The owner of a pool skimmer lifts its full catch basket out by a swinging handle, which pulls with 35 N along its legs. The basket's side walls stand 219.4 mm apart inside at the rim, and headed steel pins of 3 x 12 mm pass through them from outside, with their heads seated 112.7 mm from the middle and their axis 2.2 mm above the rim; the knurled end of each pin is to grip in the handle. It must swing through 180 degrees and lie on the rim when folded aft, where the rim ends 135 mm from the pins' axis, in sun and chlorinated water; 20,000 a year.

A flat U, injection moulded in ASA, folds down onto the rim, where grip and legs need only their own 4.4 mm of height, since its middle plane is that of the pins. It reaches 132 mm from their axis, so the grip lands on the aft rim and stays within it.

The grip is 13 mm wide, the legs 7 mm. Taken as a free beam over 203 mm, the grip sees 35 x 203 / 4 = 1,780 N·mm. On 4.4 x 13 mm that is 14 MPa, well below what ASA bears.

The legs are too thin for a 3 mm pin, so each ends in a hub 7.2 mm across and 11 mm long. The holes are slightly undersize, and each pin's knurl grips about 8.6 mm deep; its head outside the wall keeps the leg from drawing inward under the pull, and the wall itself, 0.4 mm outside the hub, keeps it from spreading. The mould parts in the middle plane, and two slides form the holes.

The model, in FreeCAD:

```python
"""Bail. Flat, about its own pivot."""

import math
import FreeCAD as App
import Part
from FreeCAD import Vector

THIN = 2
DRAFT = 1
LEDGE_Z = (1, 4)
BASKET_X = 110
BASKET_Z = (LEDGE_Z[1], 100)
RIM_X = 114
BAIL_Y, BAIL_T, BAIL_REACH, BAIL_GRIP = 34, 4.4, 132, 13  # over the basket's centre of gravity
PIN_D = 3
PIN_L = 12
PIN_HUB = (7.2, 11)
PIN_PLAY = 0.4
BAIL_Z = BASKET_Z[1] + BAIL_T / 2
FLAP_Y = 146.5
FLAP_Z = 36


def slope(degrees):
    return math.tan(math.radians(degrees))


def rod(start, end, d):
    """A round post along x, d across."""
    return Part.makeCylinder(d / 2, end - start, Vector(start, 0, 0), Vector(1, 0, 0))


def to_port(shape):
    return shape.mirror(Vector(0, 0, 0), Vector(1, 0, 0))


def pair(*shapes):
    return [s for shape in shapes for s in (shape, to_port(shape))]


def basket_wall(z):
    """The outside of the basket's side wall."""
    return BASKET_X + (z - BASKET_Z[0]) * slope(DRAFT)


def pivots():
    """y and z of the bail's and the flap's pins, and the x under their heads."""
    return [(BAIL_Y, BAIL_Z, basket_wall(BASKET_Z[1]) + 0.6 + PIN_PLAY), (FLAP_Y, FLAP_Z, basket_wall(FLAP_Z) + 0.1 + PIN_PLAY)]


def pin_holes(head, out=RIM_X):
    """The holes for the knurled ends of two pins whose heads lie at x = +-head."""
    return pair(rod(head - PIN_L - 0.5, out, PIN_D - 0.06))


def bail_x():
    return basket_wall(BASKET_Z[1]) - THIN - PIN_PLAY


def outline(x, z, inset):
    """The bail's U at height z, drawn in by inset all round."""

    def line(*points):
        return Part.LineSegment(*[Vector(u, v, z) for u, v in points]).toShape()

    def corner(side, u, v, r, inward):
        """A quarter round about (side * u, v), from the leg to the grip or back."""
        leg = Vector(side * (u + r), v, z)
        mid = Vector(side * (u + r * math.sqrt(0.5)), v - r * math.sqrt(0.5), z)
        grip = Vector(side * u, v - r, z)
        ends = (leg, mid, grip) if inward else (grip, mid, leg)
        return Part.Arc(*ends).toShape()

    r_out, r_in = 12 - inset, 8 + inset
    u_out, v_out = x - 1 - 12, -BAIL_REACH + 12
    u_in, v_in = x - 8 - 8, -BAIL_REACH + BAIL_GRIP + 8
    a, b = u_out + r_out, u_in + r_in
    top = -inset
    return Part.Wire([
        line((-a, top), (-a, v_out)),
        corner(-1, u_out, v_out, r_out, True),
        line((-u_out, v_out - r_out), (u_out, v_out - r_out)),
        corner(1, u_out, v_out, r_out, False),
        line((a, v_out), (a, top)),
        line((a, top), (b, top)),
        line((b, top), (b, v_in)),
        corner(1, u_in, v_in, r_in, True),
        line((u_in, v_in - r_in), (-u_in, v_in - r_in)),
        corner(-1, u_in, v_in, r_in, False),
        line((-b, v_in), (-b, top)),
        line((-b, top), (-a, top)),
    ])


x = bail_x()
inset = BAIL_T / 2 * slope(1.5)
part = Part.makeLoft([outline(x, -BAIL_T / 2, inset), outline(x, 0, 0), outline(x, BAIL_T / 2, inset)], True, True)
part = part.multiFuse(pair(rod(x - PIN_HUB[1], x, PIN_HUB[0]))).removeSplitter()
for hole in pin_holes(pivots()[0][2]):
    part = part.cut(hole)

result = part
Part.show(result)
```
